12,000 a year are wanted of the ring that carries the magnets in a quadcopter's outer-rotor motor and closes their magnetic circuit.

Heights from the motor's mounting face:
- An aluminium bell closes the top. Its spigot is 30.860 to 30.885 mm across and enters from 17.5 down to 15.5 mm. Its rim above is 33.4 mm across. The joint must carry 0.38 N m down to -10 °C.
- Fourteen magnets, 0.32 g each, are bonded inside from 8.5 to 15.5 mm. Their outer faces lie on a 30.74 mm circle.
- Balancing putty needs a place inside, below the magnets.
- The fixed base is 28 mm across and 4.5 mm high. Keep at least 0.5 mm above it.

The rotor turns at 21,500 rpm outdoors, and its weight slows the throttle response.

The magnets' flux returns through this ring, so it has to be iron; aluminium would leave the circuit open. Mild steel tube is cheap and turns to size in one chucking. It is painted outside against rust.

The bore is 30.8 mm H7. That makes the bell's spigot 0.035 to 0.085 mm tight and leaves 0.03 mm of glue behind the magnets. The outside is flush with the bell's 33.4 mm rim, which gives 1.3 mm of steel behind the magnets. Whether that is enough to avoid saturation is to be measured.

At full speed each magnet presses outward with 0.00032 x 0.0148 x 2,251² = 24 N. The ring takes that load, and the glue mainly keeps the magnets in place.

Below the magnets a skirt runs down to 5.5 mm, 1 mm clear of the base, and holds the putty. It carries little flux, so it is bored out to 0.8 mm to save weight. A 0.3 mm chamfer leads the spigot in.

The part in build123d (millimetres):

```python
"""Rotor ring."""

from build123d import *

LEAD_IN = 0.3
STATOR_Z = 8.5
BELL_D, RING_Z, RING_TOP = 33.4, 5.5, 17.5
RING_BORE, SKIRT_BORE, SKIRT_TOP = 30.8, 31.8, 7.7  # 1.3 of iron carries the magnets' flux; below them the skirt is thinned
UP = (Align.CENTER, Align.CENTER, Align.MIN)


def section(points):
    """A half section (radius, height) to revolve about z."""
    with BuildSketch(Plane.XZ) as sketch:
        Polygon(*points, align=None)
    return sketch.sketch


with BuildPart() as ring:
    with Locations((0, 0, RING_Z)):
        Cylinder(BELL_D / 2, RING_TOP - RING_Z, align=UP)
    Hole(RING_BORE / 2, RING_TOP)
    chamfer(ring.edges().filter_by(GeomType.CIRCLE).group_by(Axis.Z)[-1].sort_by(SortBy.RADIUS)[0], LEAD_IN)
    revolve(section([(0, RING_Z), (SKIRT_BORE / 2, RING_Z), (SKIRT_BORE / 2, SKIRT_TOP), (RING_BORE / 2, STATOR_Z), (0, STATOR_Z)]), Axis.Z, mode=Mode.SUBTRACT)

result = ring.part
```
